- Holds a laminated transformer core upright on the base of a bearing heater. One stands in front of the core's bottom limb and one behind, so 800 are needed a year.
- Datum: top of the base, at the core's middle; y is measured outwards.
- Limb: 356 mm long. Its face, with any insulation, is at y = 35 to 36 mm and may lie 1 mm further in or out, as the stack varies. The part must also press the strips together.
- Through the limb: M8 bolts in 10 mm insulating sleeves, at x = ±48 and ±144, z = 41. The sleeves must pass into the part, so that no bolt touches it. Insulating washers, 20 mm across, keep heads and nuts off it.
- Base: vertical M8 bolts at x = ±115 and ±165, y = 62.
- Coil flanges overhang the limb from z = 76 upwards.
- Load: the core's weight goes straight into the base. A 130 kg bearing let down on the open yoke tips the core with up to 315 N m.
- Dry workshop air.

The part has to press on an upright face and bolt to a level one, so it is an angle: 4 mm S235, laser-cut, folded once and zinc plated. It runs the limb's full 356 mm, so every bolt presses on the same stiff wall.

The wall is 75 mm high, 1 mm under the coil flanges, and covers nearly the whole limb. Its four holes are 10.5 mm, so the 10 mm sleeves enter and keep the bolts off the metal.

The foot is 42 mm deep. Tipping turns the core about its own lower edge, since the far foot is too thin to prop it. That edge is 35 + 62 = 97 mm from the loaded bolts, so they hold up to 315 / 0.097 = 3,250 N. With 22.5 mm from bolt to wall and a section modulus of 356 × 4² / 6 = 949 mm³, the foot sees 77 N/mm² if its whole length shares the load. But the bolts stand in pairs near the ends: spread at 45° from them, the load reaches only some 170 mm of the foot, which then sees about 160 N/mm². S235 yields at 235 N/mm².

The base bolts run in four slots, 9 × 12 mm, long towards the core. They let the clamp follow the stack's real thickness before it is tightened down.

The part in build123d (millimetres):

```python
"""Core clamp. Origin: middle of its heel; the foot points to +y."""

from build123d import *

SIDES = (-1, 1)
FRONT = (0, -1, 0)
CLEAR = {3: 3.4, 4: 4.5, 5: 5.5, 6: 6.6, 8: 9, 10: 11}
CASTOR_X = 140
BEND_R = 1.5
POLE = 70
POLE_X = 143
CORE_L = 2 * POLE_X + POLE
SOLE_T = 6
LINER_T = 1
CLAMP_H, CLAMP_FOOT, CLAMP_T, FOOT_BOLT_Y, FOOT_BOLT_PITCH = 75, 42, 4, 62, 50
FOOT_BOLT_X = [s * CASTOR_X + k * FOOT_BOLT_PITCH / 2 for s in SIDES for k in SIDES]
TIE_HOLE = 10.5
LIMB_TIE_PITCH = 96
LIMB_TIES = [((k - 1.5) * LIMB_TIE_PITCH, SOLE_T + POLE / 2) for k in range(4)]


def facing(point, normal, x_dir=None):
    """A place at a point with its z along the normal."""
    return Plane(origin=point, x_dir=x_dir, z_dir=normal).location


def other_face(line, thickness):
    """The corners of a folded sheet's second face; the metal lies to the right of the line."""
    ways = [(Vector(b) - Vector(a)).normalized() for a, b in zip(line, line[1:])]
    rights = [Vector(way.Y, -way.X) for way in ways]
    points = [Vector(p) + (a + b) * thickness / (1 + a.dot(b)) for p, a, b in zip(line, rights[:1] + rights, rights + rights[-1:])]
    return [(p.X, p.Y) for p in points]


def folded(line, thickness, radius=BEND_R):
    """The section of a folded sheet with its bends; the metal lies to the right of the line."""
    other = other_face(line, thickness)
    with BuildSketch(mode=Mode.PRIVATE) as section:
        Polygon(*other, *line[::-1], align=None)
        for k in range(1, len(line) - 1):
            turn = (Vector(line[k]) - Vector(line[k - 1])).cross(Vector(line[k + 1]) - Vector(line[k])).Z
            outer, inner = (line[k], other[k]) if turn < 0 else (other[k], line[k])
            fillet(section.vertices().sort_by_distance((*inner, 0))[0], radius)
            fillet(section.vertices().sort_by_distance((*outer, 0))[0], radius + thickness)
    return section.sketch


with BuildPart() as clamp:
    extrude(Plane.YZ * folded([(CLAMP_FOOT, 0), (0, 0), (0, CLAMP_H)], CLAMP_T, CLAMP_T), CORE_L / 2, both=True)
    with Locations([facing((x, 0, h), FRONT) for x, h in LIMB_TIES]):
        Hole(TIE_HOLE / 2)
    with BuildSketch():  # slots, since the stack's thickness varies
        with Locations([(x, FOOT_BOLT_Y - (POLE + LINER_T) / 2) for x in FOOT_BOLT_X]):
            SlotOverall(CLEAR[8] + 3, CLEAR[8], rotation=90)
    extrude(amount=CLAMP_T, mode=Mode.SUBTRACT)

result = clamp.part
```
